A bundle of cables and air tubes, 12 mm thick, passes through a robot's hollow reducer into the forearm. The reducer's bore is 19 mm wide and spins at up to 5000 rpm, so the bundle needs a guard that stands still with the forearm. Measured from the reducer's output face, the spinning shaft reaches 1 mm forward and 55.5 mm back, and the pulley's screw heads behind it end at 63.5 mm back. The forearm's bulkhead lies on the output face: 7 mm thick, with a 30 mm bore, and with screw heads in front of it that leave 34.5 mm free between them. The bundle twists by 200° each way and must not chafe. The guard goes in from the forearm's side, after the bulkhead is screwed on. We build 400 arms a year.

The guard is a thin tube with a head, turned from acetal, which is smooth against cable jackets and does no harm if it ever touches the spinning bore.

The tube is 17.8 mm outside and 16 mm inside. That leaves 0.6 mm to the bore and 2 mm round the bundle, with a wall of 0.9 mm. It reaches 64 mm behind the output face, just past the last screw heads.

The head is 30.08 mm across and is pressed into the bulkhead's 30 mm bore, so it needs no screws. It begins 2 mm in front of the output face, 1 mm clear of the spinning shaft's end. A rim 33.1 mm wide stops it on the bulkhead and passes between the screw heads. Both mouths are flared, so that the twisting bundle never bends over an edge.

CAD program (CadQuery, mm):

```python
"""J4 tube."""

import cadquery as cq

LEAD = 0.5  # lead-in chamfers
HOLLOW_17_BORE = 19
BULKHEAD = 7
BULKHEAD_BORE = 30


def guide_tube_shape(hollow_bore, head, seat, length):
    """Lines a reducer's spinning bore; its head, 0.08 tight, is pressed into the link that the output carries, and its mouth is flared."""
    r, b, h = hollow_bore / 2 - 0.6, hollow_bore / 2 - 1.5, head / 2 + 0.04
    outside = [(r, -length), (r, 2), (h - LEAD, 2), (h, 2 + LEAD), (h, seat), (h + 1.5, seat), (h + 1.5, seat + 2)]
    bore = [(b + 0.4, -length), (b, 1.5 - length), (b, seat - 1), (b + 0.5, seat + 1), (b + 1.5, seat + 2)]
    return (
        cq.Workplane("XZ")
        .polyline([*outside, *bore[::-1]])
        .close()
        .revolve(360, (0, 0, 0), (0, 1, 0))
    )


result = guide_tube_shape(HOLLOW_17_BORE, BULKHEAD_BORE, BULKHEAD, 64)
```
